Four flat ABS walls, each 3 mm thick and 324 mm high, form a square equipment box. At each upright corner one wall butts against the next, which leaves only a 3 mm edge to bond. A reinforcement is needed inside every corner.

- The inner faces meet at 90 degrees. The reinforcement may use the full height.
- Measured along the wall from the inside corner, a bar under the lid may begin at 32 mm and a foot bracket at 42 mm.
- The box is lifted off by its walls for service, and people may push it with 100 N.
- It is used indoors at room temperature, near a radio router that must not be shielded.
- 50 boxes a year need 200 pieces.

Stock ABS angle does this with one saw cut. It is the same plastic as the walls, so one solvent cement bonds both, and it lets the radio through.

I choose 25 x 25 x 3 mm. The 25 mm leg ends 7 mm before the bar under the lid, so the lid can come down freely. The 3 mm thickness matches the walls.

The piece runs the full 324 mm height. Each leg then gives 324 x 25 = 8,100 mm2 of bond, against 324 x 3 = 972 mm2 for the bare edge of the wall. A push of 100 N through one leg is about 0.01 MPa. No holes or screws are needed.

The part in FreeCAD (millimetres):

```python
"""Corner angle."""

import FreeCAD as App
import Part
from FreeCAD import Vector

BOX_H = 327
WALL_T = 3
WALL_H = BOX_H - WALL_T
ANGLE = 25
ANGLE_T = 3


def outline(points, z=0):
    corners = [Vector(x, y, z) for x, y in points]
    return Part.Face(Part.makePolygon(corners + corners[:1]))


length = WALL_H

profile = outline([(0, 0), (ANGLE, 0), (ANGLE, ANGLE_T), (ANGLE_T, ANGLE_T), (ANGLE_T, ANGLE), (0, ANGLE)], -length / 2)
angle = profile.extrude(Vector(0, 0, length))

result = angle
Part.show(result)
```
